The control lid of a cleaning robot is a hollow plastic shell, 4 mm thick. Close it from below and give its hinges something solid to hold.

Datum: a point on the lid's top surface; x to the rear, z square to the surface, y to the right.
- Four posts inside end at z −72, at x −66, y ±70 and x 135, y ±88, each drilled for a 4.2 mm screw.
- Two hinges on top, at the rear: M4 screws at x 197, y ±28 and ±48. Together they resist turning with 9 N m.
- The stop button's body and nut, 29 mm across, hang down at x 178, y 0.
- A 22 mm key switch faces down at x −90, y 0. Leads come up near x 0, y −60.
- A cable post below needs the corner ahead of x −78 and left of y −52.
- A camera on the robot's body stands up into the hollow's front end, ahead of x −155 and up to z −64.

At z −72 the hollow is 268 mm wide in the middle and 278 mm at x −67, with a round front end; its rear end is open, 182 mm wide, at x 204. Splashes from below; 300 a year.

Friction of 9 N m on four screws, each only 7 mm from the hinge leaf's front edge, pulls some 320 N per screw. Plastic 4 mm thick would creep under that, so the floor's steel goes up to the hinges.

It is one piece of 3 mm S235, laser-cut, bent and powder coated. The flat floor lies against the posts at z −72. At the rear it folds up and then forward, into a flange right under the lid's skin. Four 5.4 mm holes in the flange take press-in M4 nuts, so the hinge screws clamp the plastic between leaf and steel. The outer nuts need 6.9 mm to the flange's ends: at 110 mm long it gives them 7 mm, where 108 mm would give only 6. The holes end only 2.2 mm from the bend, which would pull them oval: laser them at 4 mm and drill them out to 5.4 mm after bending.

A 40 mm notch in the flange clears the stop button. The floor has four 4.5 mm screw holes, a 22.3 mm hole for the key switch and a 60 × 30 mm window with round ends for the leads. Its front left corner is cut away over the cable post. Against splashes, the floor follows the shell at the sides and corners, 2 to 4 mm inside it; an outline within ±122 mm would leave slots of 12 to 17 mm along the sides. The upright does the same at both its ends, as one no wider than the flange would leave the rear end open for some 35 mm on each side. Its wings stand beside the flange, each behind a 2 mm slit, and end 2 mm under the skin. A slit rubber sheet, glued over the window, closes round the leads. The floor leaves the hollow's front end open, for some 70 mm: that needs a wall of its own, as flaps for the two sides of the cut corner would overlap in the flat sheet. It is asked of the shell's designer: a strip of 2 mm plastic, 67 mm high, glued to the shell's skin and sides. It stands flush with the floor's front edge and cut corner, behind the camera, and clears the post there by 1 mm.

The model, in build123d:

```python
"""Lid floor. In the lid's own frame; its return flange backs the hinges."""

import math
from build123d import *

WALL = 4
CONSOLE_TOP = (-100, 987)
CONSOLE_SLOPE = 8.5
SIDES = (-1, 1)
STOP_X = 178
SHEET = 3
CLINCH = {4: (5.4, 7.9, 2), 5: (6.4, 8.7, 2), 6: (8.7, 11, 4)}  # hole, diameter and height of the self-clinching nuts
LID_WAY = (0, -60)
LID_DEPTH = 72
HINGE_X = 216
HINGE_Y = 38
HINGE_HOLES = (19, 10)
LEAF = 5


def sin(degrees):
    return math.sin(math.radians(degrees))


def cos(degrees):
    return math.cos(math.radians(degrees))


def tan(degrees):
    return math.tan(math.radians(degrees))


def outline(*corners):
    """A face through corners (u, v) or (u, v, radius)."""
    points, edges, ends = [Vector(*c[:2]) for c in corners], [], []
    for k, (corner, p) in enumerate(zip(corners, points)):
        if len(corner) > 2 and corner[2]:
            back, on = (points[k - 1] - p).normalized(), (points[(k + 1) % len(points)] - p).normalized()
            half, r = back.get_angle(on) / 2, corner[2]
            ends.append((p + back * (r / tan(half)), p + (back + on).normalized() * (r / sin(half) - r), p + on * (r / tan(half))))
        else:
            ends.append((p,))
    for here, there in zip(ends, ends[1:] + ends[:1]):
        if len(here) > 1:
            edges.append(Edge.make_three_point_arc(*here))
        if (there[0] - here[-1]).length > 1e-6:
            edges.append(Edge.make_line(here[-1], there[0]))
    face = Face(Wire(edges))
    return face if face.normal_at().Z > 0 else -face


def rect(u0, v0, u1, v1, r=0):
    return outline((u0, v0, r), (u1, v0, r), (u1, v1, r), (u0, v1, r))


def window(u, v, width, height, r=0):
    return rect(u - width / 2, v - height / 2, u + width / 2, v + height / 2, r)


def prism(face, plane, start, end):
    """A face laid on a plane and drawn along its normal from start to end."""
    return Solid.extrude(plane.offset(start) * face, plane.z_dir * (end - start))


def across(face, half=400):
    """A side view (x, z) drawn right across the robot."""
    return prism(face, Plane.XZ, -half, half)


def drill(places, diameter, depth, above=2):
    """Holes that go down from each place, in the part being built."""
    add([Solid.make_cylinder(diameter / 2, depth + above, Plane(p).offset(-depth)) for p in places], mode=Mode.SUBTRACT)


def pad(face, start, end, plane=Plane.XY, mode=Mode.ADD):
    add(prism(face, plane, start, end), mode=mode)


def cut(face, start, end, plane=Plane.XY):
    pad(face, start, end, plane, Mode.SUBTRACT)


def folded(thickness, *line, inside=None):
    """The section of a bent sheet that lies to the left of a line; the usual inside radius is the thickness, a quarter more from 4 mm."""
    points, inside = [Vector(*p) for p in line], inside or thickness * (1.25 if thickness >= 4 else 1)
    ways = [(b - a).normalized() for a, b in zip(points, points[1:])]
    near, far = [], []
    for p, before, after in zip(points, ways[:1] + ways, ways + ways[-1:]):
        bend, middle = before.cross(after).Z, (before + after).normalized()
        q = p + Vector(-middle.Y, middle.X) * (thickness / middle.dot(after))
        radii = (0, 0) if abs(bend) < 1e-9 else (inside + thickness, inside) if bend > 0 else (inside, inside + thickness)
        near.append((p.X, p.Y, radii[0]))
        far.append((q.X, q.Y, radii[1]))
    return outline(*near, *far[::-1])


CONSOLE_PLANE = Plane((CONSOLE_TOP[0], 0, CONSOLE_TOP[1]), x_dir=(cos(CONSOLE_SLOPE), 0, sin(CONSOLE_SLOPE)), z_dir=(-sin(CONSOLE_SLOPE), 0, cos(CONSOLE_SLOPE)))
FLIP = Rot(180, 0, 0)
LID = CONSOLE_PLANE.location
LID_PILLARS = [Pos(x, s * y, -LID_DEPTH) for x, y in ((-66, 70), (135, 88)) for s in SIDES]
KEY_SWITCH = Pos(-90, 0, -LID_DEPTH - SHEET) * FLIP
HINGES = [LID * Pos(HINGE_X, s * HINGE_Y) for s in SIDES]
HINGE_SCREWS = [h * Pos(a * HINGE_HOLES[0], b * HINGE_HOLES[1], LEAF) for a in SIDES for h in HINGES for b in SIDES]

rear, floor = HINGE_X - 7, -LID_DEPTH - SHEET
flange = HINGE_Y + 17  # half its length; leaves the outer nuts 7 to its ends
with BuildPart() as plate:
    add(across(folded(SHEET, (-135, floor), (rear - 12, floor), (rear, -WALL)), 150))
    # against splashes, floor and upright end 2 to 4 inside the shell
    half = ((-201, 145, 134), (166, 124, 104), (197, 93, 0), (230, 93, 0))
    pad(outline(*half, *((x, -y, r) for x, y, r in half[::-1])), -100, 0, mode=Mode.INTERSECT)
    wing = ((150, floor - 5, 0), (150, floor + 18, 0), (93.5, floor + 18, 0), (88, -WALL - 2, 15))
    pad(outline(*wing, *((-y, z, r) for y, z, r in wing[::-1])), -200, 300, Plane.YZ, Mode.INTERSECT)
    # the flange is folded forward between two slits
    cut(rect(150, -flange - 2, 230, flange + 2), -14, 0)
    add(across(folded(SHEET, (rear - 6, (floor - WALL) / 2), (rear, -WALL), (rear - 21, -WALL)), flange))
    cut(window(STOP_X, 0, 40, 40, 8), -10, 0)
    cut(rect(-200, -200, -78, -52, 10), floor, floor + SHEET)  # room for the leads over the cable post
    drill(LID_PILLARS, 4.5, 4)
    drill([KEY_SWITCH], 22.3, 4)
    cut(window(*LID_WAY, 60, 30, 14), floor, floor + SHEET)
    drill([LID.inverse() * p for p in HINGE_SCREWS[:4]], CLINCH[4][0], 12)  # lasered at 4, drilled out after bending

result = plate.part
```
